This part holds and cools the stator of a vacuum pump's motor. Heights are from the gear case's end face.

- Gear case: pilot 115.9 mm across, 3 mm high; four M6 threads on a 79 mm radius at 60, 120, 240 and 300°. Clamp a plastic can's 115.8 x 1.5 mm flange on the pilot.
- Stator: 110.08 mm outside, from 22 to 72 mm. Hold it against 7.2 N·m and remove about 140 W (estimate).
- A water sleeve slides on from the free end, covering 10 to 104 mm. Bore: 132 mm up to 71 mm, 129 mm from 76 mm. Its ports, at 180°, 34 and 62 mm high, must not cut any seal.
- Water: 5 bar. Leaks must reach the sleeve's drain hole at 85 mm before the leads' exit at 95 mm, 90°.
- End cover: four M4 screws, 60 mm radius, every 90° from 45°.
- Protective earth: the lead's M4 screw threads into the frame from the free end, at 79 mm radius, 30°.
- 1,000 a year.

Heat must cross from stator to water, so the frame is aluminium A356. A 172 mm flange on a 132 mm body would waste much of a solid bar, so it is gravity die-cast, then turned, and nickel-plated against the water.

Two ring grooves, each 24 mm wide, leave 5.5 mm of metal outside the stator. The land between them is cut away only opposite the ports, so the water must go right round.

The far O-ring sits on the smaller diameter. Fitted, it measures 125.1 + 2 x 2.5 = 130.1 mm, so the sleeve's ports pass over it in their 132 mm bore. An empty groove at 85 mm catches what leaks past.

The stator is shrunk in. Heating the frame to 150 °C opens its bore by 110 x 21×10⁻⁶ x 130 = 0.30 mm, against 0.08 mm of interference. The 116 mm recess is 4.5 mm deep: pilot plus can flange.

CAD program (CadQuery, mm):

```python
"""Motor frame. Water enters one ring groove, crosses the land on the far side and returns by the other."""

from math import cos, radians, sin
import cadquery as cq

BOLT_R = 79


def circle_of(radius, angles):
    return [(radius * cos(radians(a)), radius * sin(radians(a))) for a in angles]


STATOR_D = 110
STACK_Z = 22
PILOT_D = 116
PILOT_H = 3
CAN_WALL = 1.5
CAN_Z = PILOT_H + CAN_WALL
FRAME_D, FRAME_L, FRAME_FLANGE_D, FRAME_FLANGE_T = 132, 104, 172, 10
MOTOR_PORTS, WATER_WAY_W, WATER_WAY_DEPTH = (34, 62), 24, 5.5
STEP_D = 129
MOTOR_SEALS, SEAL_GROOVE = ((FRAME_D, 16), (STEP_D, 79.5)), (1.95, 3.4)  # diameter and height; depth and width for a cord of 2.5
WEEP_Z = 85
GLAND_Z = 95
LEAD_HOLE = 12.5
MOTOR_BOLT_ANGLES = (60, 120, 240, 300)
MOTOR_BOLTS, MOTOR_COVER_SCREWS = circle_of(BOLT_R, MOTOR_BOLT_ANGLES), circle_of(60, range(45, 360, 90))
MOTOR_COVER_THREAD = (4, 9)
MOTOR_EARTH_AT = circle_of(BOLT_R, [30])[0]
PITCH = {3: 0.5, 4: 0.7, 5: 0.8, 6: 1, 8: 1.25, 10: 1.5, 12: 1.75}
CLEAR = {3: 3.4, 4: 4.5, 5: 5.5, 6: 6.6, 8: 9, 10: 11}


def turn(*profile):
    """Revolves a closed profile of (diameter, z) about Z."""
    points = [(d / 2, z) for d, z in profile]
    return cq.Workplane("XZ").polyline(points).close().revolve(360, (0, 0, 0), (0, 1, 0))


def ring(bore, outside, z0, z1):
    return cq.Workplane("XY", origin=(0, 0, z0)).circle(outside / 2).circle(bore / 2).extrude(z1 - z0)


def core_hole(d, depth):
    """Diameter and depth of the hole for a blind thread: it goes three pitches deeper."""
    return round(d - PITCH[d] + 0.01, 1), depth + 3 * PITCH[d]


def tap(places, z, d, depth):
    core_d, core_depth = core_hole(d, depth)
    hole = turn((0, 0), (d, 0), (d, -depth), (core_d, -depth), (core_d, -core_depth), (0, -core_depth - 0.3 * core_d)).val()
    return cq.Workplane("XY", origin=(0, 0, z)).pushPoints(places).eachpoint(lambda loc: hole.moved(loc))


CROSSING_X = FRAME_D / 2 - WATER_WAY_DEPTH + 0.5

outside, stepped, step = FRAME_D - 0.1, STEP_D - 0.1, MOTOR_PORTS[1] + WATER_WAY_W / 2
frame = turn(
    (PILOT_D, 0), (FRAME_FLANGE_D, 0), (FRAME_FLANGE_D, FRAME_FLANGE_T), (outside, FRAME_FLANGE_T), (outside, step), (stepped, step),
    (stepped, FRAME_L - 1), (stepped - 1, FRAME_L), (STATOR_D + 1, FRAME_L), (STATOR_D, FRAME_L - 1), (STATOR_D, STACK_Z),
    (STATOR_D - 4, STACK_Z), (STATOR_D - 4, CAN_Z), (PILOT_D, CAN_Z))

for z in MOTOR_PORTS:
    frame = frame.cut(ring(FRAME_D - 2 * WATER_WAY_DEPTH, FRAME_D + 1, z - WATER_WAY_W / 2, z + WATER_WAY_W / 2))
frame = frame.cut(
    cq.Workplane("XY", origin=(CROSSING_X, 0, MOTOR_PORTS[0]))
    .box(FRAME_D - CROSSING_X, 2 * FRAME_D, MOTOR_PORTS[1] - MOTOR_PORTS[0], centered=(False, True, False))
)
for d, z in (*MOTOR_SEALS, (STEP_D, WEEP_Z)):
    frame = frame.cut(ring(d - 2 * SEAL_GROOVE[0], d + 1, z - SEAL_GROOVE[1] / 2, z + SEAL_GROOVE[1] / 2))

frame = frame.cut(cq.Workplane("XZ", origin=(0, FRAME_D / 2, GLAND_Z)).circle(LEAD_HOLE / 2).extrude(FRAME_D / 2))
frame = frame.cut(cq.Workplane("XY").pushPoints(MOTOR_BOLTS).circle(CLEAR[6] / 2).extrude(FRAME_FLANGE_T))
frame = frame.cut(cq.Workplane("XY").pushPoints([MOTOR_EARTH_AT]).circle(4 / 2).extrude(FRAME_FLANGE_T))
frame = frame.cut(tap(MOTOR_COVER_SCREWS, FRAME_L, *MOTOR_COVER_THREAD))

result = frame
```
